The barrel is the pressure tube of a small air cylinder, clamped between two end caps. We need 20,000 a year, and light ones.

Datum: bore axis, rear end at z = 0.
- Caps bear at z = 0 and z = 114. They are 47 mm square; stay inside that.
- Piston: runs in a 32 mm bore. Its rubber seal is 32.5 mm across when free and enters from an end.
- Each cap's spigot carries a 1.5 mm O-ring, which air pushes against the joint face.
- Cap screws, M9 x 1, enter 14.2 mm: at (16.25, -16.25) and (-16.25, 16.25) at the rear, at the other two corners in front. M5 screws pass through all four.
- Switch slots continue the caps' on +y, -y and +x: two a side, 9.8 mm apart, floor 17.7 and ledge 21.1 mm from the axis, 6.8 mm wide, mouth 5.5 mm.
- 10 bar, proof 15 bar; -20 to 80 °C.

Slots, bore and corner holes all run the full length, so an extrusion in 6063-T6 gives them in one step. It is sawn, faced, fine bored, tapped and anodised.

The slots leave 1.8 mm of wall to the bore. At 15 bar that carries 1.5 x 16 / 1.8 = 13 MPa.

Corner channels of 7.2 mm pass the M5 screws. At each end one diagonal is opened to 8 mm, 19 mm deep, and tapped for 16 mm, which takes the 14.2 mm of screw. Opening them after boring places the threads from the finished bore.

The bore widens to 33 mm at its ends, more than the free seal, so the seal isn't cut on entry. This lead-in is only 0.85 mm long, because the O-ring sits there and must stay squeezed.

The side without slots has spare metal. Two chambers with 1.8 mm walls, and 2.2 mm to the bore, take out about 25 g. The outside is 46.6 mm, just below the caps.

CAD program (CadQuery, mm):

```python
"""Barrel."""

import math
import cadquery as cq

BORE = 32
STROKE = 100
BODY_L = 44 + STROKE  # ISO 21287 ZA
CAP_L = 15
BARREL_W = 46.6
BARREL_L = BODY_L - 2 * CAP_L
CROWN_R, CROWN_FROM = 15, 8  # top and bottom fall away in an arc, from this far inside each side
EDGE_R = 1
SLOT_PITCH = 9.8  # T-slots for type 8 proximity switches
SLOT_FLOOR, SLOT_LEDGE = 17.7, 21.1  # from the axis
SLOT_W, SLOT_MOUTH = 6.8, 5.5
SLOT_R, LEDGE_R = 0.4, 0.3
SLOT_SIDES = (0, 180, -90)  # the fourth side, -x, holds the chambers
MOUNT = 32.5
SCREW_AT = [(MOUNT / 2, -MOUNT / 2), (-MOUNT / 2, MOUNT / 2)]
OPEN_AT = [(x, -y) for x, y in SCREW_AT]
BREAK = 0.2  # on the mouths of holes
SCREW_THREAD, SCREW_PITCH = 9, 1  # class 10.9, tightened to 9 N m
CHANNEL_D = 7.2  # as extruded, with stock for the threads' cores
CORE_D, CORE_L, CHANNEL_TAP_L = SCREW_THREAD - SCREW_PITCH, 19, 16  # placed from the finished bore
BORE_LEAD, BORE_LEAD_L = 0.5, 0.85  # opens wider than the piston seal, and ends under the cap's O-ring
CHAMBER_WALL, CHAMBER_BORE_WALL, CHAMBER_R = 1.8, 2.2, 1  # two lightening chambers in the side without slots


def slotted_square(width):
    """The outline that caps and barrel share."""
    half = width / 2
    drop = CROWN_R - math.sqrt(CROWN_R**2 - CROWN_FROM**2)
    flat, side = half - CROWN_FROM, half - drop
    angle = (math.pi / 2 + math.acos(CROWN_FROM / CROWN_R)) / 2
    mid_x = flat + CROWN_R * math.cos(angle)
    mid_y = half - CROWN_R + CROWN_R * math.sin(angle)
    body = (
        cq.Workplane("XY")
        .moveTo(half, -side)
        .lineTo(half, side)
        .threePointArc((mid_x, mid_y), (flat, half))
        .lineTo(-flat, half)
        .threePointArc((-mid_x, mid_y), (-half, side))
        .lineTo(-half, -side)
        .threePointArc((-mid_x, -mid_y), (-flat, -half))
        .lineTo(flat, -half)
        .threePointArc((mid_x, -mid_y), (half, -side))
        .close()
        .extrude(BARREL_L)
        .edges("|Z and (>X or <X)")
        .fillet(EDGE_R)
    )

    slot_at = [(-SLOT_PITCH / 2, SLOT_FLOOR), (SLOT_PITCH / 2, SLOT_FLOOR)]
    slots = (
        cq.Workplane("XY")
        .pushPoints(slot_at)
        .box(SLOT_W, SLOT_LEDGE - SLOT_FLOOR, BARREL_L, centered=(True, False, False))
        .pushPoints(slot_at)
        .box(SLOT_MOUTH, half, BARREL_L, centered=(True, False, False))
    )
    for turn in SLOT_SIDES:
        body = body.cut(slots.rotate((0, 0, 0), (0, 0, 1), turn))

    def at_level(edge, level):
        x, y = abs(edge.Center().x), abs(edge.Center().y)
        return min(x, y) < SLOT_PITCH and math.isclose(max(x, y), level, abs_tol=1e-4)

    for level, radius in ((SLOT_FLOOR, SLOT_R), (SLOT_LEDGE, LEDGE_R), (half, SLOT_R)):
        body = body.edges("|Z").filter(lambda e: at_level(e, level)).fillet(radius)
    return body


def barrel_section(bore=BORE):
    """The hollow extrusion: bore, four screw channels, two chambers."""
    chambers = (
        cq.Workplane("XY", origin=(CHAMBER_WALL - BARREL_W / 2, 0, 0))
        .box((BARREL_W - MOUNT) / 2, MOUNT, BARREL_L, centered=(False, True, False))
        .cut(cq.Workplane("XY").circle(BORE / 2 + CHAMBER_BORE_WALL).extrude(BARREL_L))
        .cut(cq.Workplane("XY").rect(BARREL_W, CHAMBER_WALL).extrude(BARREL_L))
        .cut(cq.Workplane("XY").rarray(MOUNT, MOUNT, 2, 2).circle(SCREW_THREAD / 2 + CHAMBER_WALL).extrude(BARREL_L))
        .edges("|Z")
        .fillet(CHAMBER_R)
    )
    return (
        slotted_square(BARREL_W)
        .cut(cq.Workplane("XY").circle(bore / 2).extrude(BARREL_L))
        .cut(cq.Workplane("XY").rarray(MOUNT, MOUNT, 2, 2).circle(CHANNEL_D / 2).extrude(BARREL_L))
        .cut(chambers)
    )


lead_in = (
    cq.Workplane("XZ")
    .polyline([
        (0, 0),
        (BORE / 2 + BORE_LEAD, 0),
        (BORE / 2, BORE_LEAD_L),
        (BORE / 2, BARREL_L - BORE_LEAD_L),
        (BORE / 2 + BORE_LEAD, BARREL_L),
        (0, BARREL_L),
    ])
    .close()
    .revolve(360, (0, 0), (0, 1))
)
barrel = barrel_section().cut(lead_in)

# each end is tapped on one diagonal
for end in (
    cq.Plane((0, 0, BARREL_L), (1, 0, 0), (0, 0, 1)),
    cq.Plane((0, 0, 0), (1, 0, 0), (0, 0, -1)),
):
    barrel = (
        barrel.copyWorkplane(cq.Workplane(end))
        .pushPoints(OPEN_AT)
        .hole(CORE_D, CORE_L)
        .pushPoints(OPEN_AT)
        .cskHole(SCREW_THREAD, SCREW_THREAD + 2 * BREAK, 90, CHANNEL_TAP_L)
    )

result = barrel
```
